Faulty USB sockets leave our assembly machine down a vertical tube and need something to land in. Please design that container.

It stands loose on the floor under the cabinet. The tube is 25 x 40 mm outside, with the 40 mm running front to back. Its mouth is 90 mm above the floor and its centre 74 mm behind the cabinet's front. The operator pulls the container out forwards, under a frame tube whose underside is 85 mm up.

A socket measures 13.1 x 5.7 x 13 mm, weighs about 2 g and falls roughly 0.9 m. The box should hold at least 400, so that it is emptied once a shift at most. It gets tipped out, knocked about and never repainted. We build 40 machines a year.

The frame tube sets the height. At 80 mm the box slides out with 5 mm to spare, and its rim stays 10 mm below the tube's mouth.

In plan it is 140 x 100 mm, well beyond the 25 x 40 mm tube on every side, so a box pushed in a little crooked still lies under every socket that falls. A bare floor might not keep them all: a socket that falls 0.9 m and leaves the bare steel floor at a third of its speed rises 0.9 m / 9, about 100 mm, which is over the 80 mm rim. So a 5 mm mat of soft felt, 134 x 94 mm, is glued to the floor inside to deaden the fall. If a socket leaves the felt at a fifth of its speed, it rises 0.9 m / 25, about 36 mm, and the rim is 74 mm above the mat. Both fractions are estimates, so drop some sockets down the first machine's tube before felt is cut for the rest. The box then holds about 1.00 litre. A socket takes up 0.97 cm³, so if loose sockets fill half the space, about 515 go in.

It is one piece of 1 mm 304, laser-cut and folded up on four sides. Stainless needs no paint for falling steel to chip. Left square, the cut edges at the rim and the corners would cut the hand that empties the box. So every cut edge is broken by 0.25 mm on both faces of the blank before it is folded.

The corners stay open, which saves four welds. The gap there is about 3.2 mm across between the broken edges, and the socket's smallest side is 5.7 mm, so no socket gets out.

The model, in OpenSCAD:

```openscad
// Reject box. The origin is the middle of its underside, on the floor below the tube's centre, 74 behind the cabinet's front; x runs across the cabinet, y to its back.

$fn = 96;

CHUTE_T = 1;
REJECT_BOX = [140, 100, 80];
BREAK = CHUTE_T / 4;  // the cut edges, broken on the blank
eps = 0.01;

// Filled U section, lying the given depth inside the channel's outer skin.
module section(width, top, radius, depth) {
    hull() {
        for (side = [-1, 1])
            translate([side * (width / 2 - radius), radius])
                circle(r = radius - depth);
        translate([depth - width / 2, radius])
            square([width - 2 * depth, top - radius]);
    }
}

// Sheet bent to a U, its back on z = 0, drawn out along x or y to both sides.
module channel(width, height, t, along, length) {
    radius = 2 * t;  // outside the bend
    inner = width / 2 - t;

    rotate([90, 0, along == "x" ? 90 : 0])
        difference() {
            hull() {
                linear_extrude(length - 2 * BREAK, center = true)
                    section(width, height - BREAK, radius, 0);
                linear_extrude(length, center = true)
                    section(width, height, radius, BREAK);
            }

            // inside of the U
            linear_extrude(length + 2 * eps, center = true)
                section(width, height + eps, radius, t);

            // inner edges of both ends
            for (end = [0, 1])
                mirror([0, 0, end])
                    hull() {
                        translate([0, 0, length / 2 - BREAK - eps])
                            linear_extrude(eps)
                                section(width, height + eps, radius, t);
                        translate([0, 0, length / 2 + eps])
                            linear_extrude(eps)
                                section(width, height + eps, radius, t - BREAK - eps);
                    }

            // inner edges of the rim
            linear_extrude(length + 1, center = true)
                polygon([
                    [-inner, height - BREAK],
                    [inner, height - BREAK],
                    [inner + BREAK + eps, height + eps],
                    [-inner - BREAK - eps, height + eps]
                ]);
        }
}

// Sheet with four flanges and open corners, its underside on z = 0.
module pan(width, length, height, t) {
    corner = 2 * t + 1;
    channel(width, height, t, "y", length - 2 * corner);
    channel(length, height, t, "x", width - 2 * corner);
}

// a felt mat, 134 x 94 x 5, is glued to the floor inside
union() {
    pan(REJECT_BOX[0], REJECT_BOX[1], REJECT_BOX[2], CHUTE_T);
}
```
